- Separates a pass box's clean chamber from the machinery above, and carries the fan and filter housing, about 200 N.
- Datum: chamber centre, underside.
- Below: chamber walls 1.2 thick, inner faces 222.5 left and right; door frames 288.8 front and rear.
- Above: housing 426 wide, 456 deep outside.
- A filter 410 square is lifted through from below. Four clamps, 16 x 30, hold it on M6 screws at ±130 across, ±215 along, worked from below. Turned aside, a clamp reaches 21 from its screw along the width.
- Removable ceiling: M4 screws at ±170, ±217.
- UV lamp, 260.9 to the rear: mouth 326 x 40, under a trough 334 x 46.
- Light, 260.9 to the front: M3 screws at ±133, 8 mm lead-throughs at ±150.
- Return air climbs past both sides. Keep 50 clear to cabinet walls at 296 left and 311 right.
- Alcohol, UV-C. 600 yearly.

One plate has to stand on the chamber's walls, carry the housing and let the filter through. I use 1.5 mm 304, laser cut, 490 wide and 577.6 long, so it just fits between the door frames. It overhangs the chamber walls by 21 at each side, which gives room for a continuous weld. A rim 15 high stiffens each overhanging edge, and over 50 mm stays open for the return air.

The filter opening is 416 square, 3 more than the filter all round. The clamp screws lie 7 mm behind its front and rear edges, where the plate would cover them. Four notches, 48 x 20, uncover them. A clamp turned aside reaches 21 of the 24 available, so it can also be taken out downward.

Toward the lamp, about 16 mm of plate is left between notch and mouth. The mouth is 326 x 40, inside the trough's outline, so the trough has a surface to be welded to.

Ceiling and light screws go into clinch nuts. The light's leads pass through 9 mm holes.

The part in FreeCAD (millimetres):

```python
"""Deck."""

import FreeCAD as App
import Part
from FreeCAD import Vector

DEPTH = 650
T = 1.2  # cabinet sheet, bent at an inside radius of one thickness
PLATE_T = 1.5  # sheet of the deck
RECESS = 35
FRAME_Y = DEPTH / 2 - RECESS
INNER_D = 2 * (FRAME_Y - T)
PLATE_R = 3
DECK_W = 490
DECK_RIM = 15
DIFFUSER_D = 464
DIFFUSER_SCREWS = (340, 434)
CEILING_END_D = (INNER_D - DIFFUSER_D) / 2 - 1
LAMP_Y = (INNER_D - CEILING_END_D) / 2
TROUGH_MOUTH = (326, 40)
LAMP_SCREW = 133
LAMP_LEAD = 150
LEAD_HOLE = 9
HEPA = 410
FILTER_POSTS = (260, 430)
DECK_OPENING = HEPA + 6
CLAMP_NOTCH = (48, 20)
CLINCH = {3: (4.2, 6.3, 1.5), 4: (5.4, 7.9, 2), 5: (6.4, 8.7, 2)}  # hole, body, height
BOTH = (-1, 1)


def corners(w, h, about=(0, 0)):
    return [(about[0] + i * w / 2, about[1] + j * h / 2) for j in BOTH for i in BOTH]


def pair(span, about=(0, 0)):
    return [(about[0] + i * span / 2, about[1]) for i in BOTH]


LAMP_HOLES, LEAD_HOLES = pair(2 * LAMP_SCREW), pair(2 * LAMP_LEAD)


def bent_block(w, z, r):
    """Block from z up to the rim, its two long bottom edges rounded to r."""
    block = Part.makeBox(w, INNER_D, DECK_RIM - z, Vector(-w / 2, -INNER_D / 2, z))
    bends = [e for e in block.Edges
             if abs(e.CenterOfMass.z - z) < 1e-6 and abs(e.CenterOfMass.x) > 1]
    return block.makeFillet(r, bends)


def rounded_cutout(w, h, x=0, y=0):
    block = Part.makeBox(w, h, PLATE_T, Vector(x - w / 2, y - h / 2, 0))
    upright = [e for e in block.Edges if abs(e.CenterOfMass.z - PLATE_T / 2) < 1e-6]
    return block.makeFillet(PLATE_R, upright)


def hole(d, x, y):
    return Part.makeCylinder(d / 2, PLATE_T, Vector(x, y, 0))


def lamp_holes(screw_hole, y):
    holes = [hole(screw_hole, x, y + dy) for x, dy in LAMP_HOLES]
    holes += [hole(LEAD_HOLE, x, y + dy) for x, dy in LEAD_HOLES]
    return holes


deck = bent_block(DECK_W, 0, 2 * PLATE_T).cut(bent_block(DECK_W - 2 * PLATE_T, PLATE_T, PLATE_T))

opening = rounded_cutout(DECK_OPENING, DECK_OPENING).multiFuse(
    [rounded_cutout(*CLAMP_NOTCH, x, y) for x, y in corners(*FILTER_POSTS)]
).removeSplitter()
cutouts = [opening]
cutouts += [hole(CLINCH[4][0], x, y) for x, y in corners(*DIFFUSER_SCREWS)]
cutouts.append(rounded_cutout(*TROUGH_MOUTH, 0, LAMP_Y))
cutouts += lamp_holes(CLINCH[3][0], -LAMP_Y)

result = deck.cut(cutouts).removeSplitter()
Part.show(result)
```
